A drone's carbon-fibre propeller is bolted to its motor by four M3 button-head screws. Something has to lie between the screw heads and the propeller, so that the laminate isn't crushed.

- The propeller's hub is flat, 28 mm in diameter.
- The screws stand on a 20 mm circle; their heads are 5.7 mm across.
- The motor shaft ends in a 7 mm pilot, which stands 2.5 mm above the hub's face.
- Thrust is up to 97 N, and on half the motors it pulls the propeller away from the motor. Torque is up to 3.2 N·m.
- It turns at up to 5,000 rpm, so it must sit centrally.
- Outdoors, rain.
- 720 a year.

Where the thrust pulls the propeller off its motor, each screw head carries at most 97 / 4 = 24 N on top of its tightening force. The tightening force is what would dent the laminate, so one common washer for all four heads is the answer.

I make it a disc of 2 mm 6061-T6, cut by laser, deburred and painted. At 27 mm across it stays inside the hub's edge, yet reaches 0.65 mm beyond the screw heads.

The middle hole is 7.2 mm and fits the shaft's pilot with 0.1 mm a side. That centres the disc before the screws go in, and so limits its imbalance. The screw holes are 3.4 mm, so they don't fight the pilot over the position. The pilot ends 0.5 mm above the disc, which shows that the disc is seated.

The model, in build123d:

```python
"""Propeller plate."""

import math
from build123d import *

CLEAR = {3: 3.4, 4: 4.5, 5: 5.5}


def polar(radius, degrees):
    return radius * math.cos(math.radians(degrees)), radius * math.sin(math.radians(degrees))


HUB_D = 27
PROP_PCD = 20
PROP_PLATE_T = 2
PILOT_D = 7
BOTTOM = (Align.CENTER, Align.CENTER, Align.MIN)
PROP_SCREWS = [polar(PROP_PCD / 2, a) for a in (0, 90, 180, 270)]

with BuildPart() as plate:
    Cylinder(HUB_D / 2, PROP_PLATE_T, align=BOTTOM)
    Hole((PILOT_D + 0.2) / 2)
    with Locations(*PROP_SCREWS):
        Hole(CLEAR[3] / 2)

result = plate.part
```
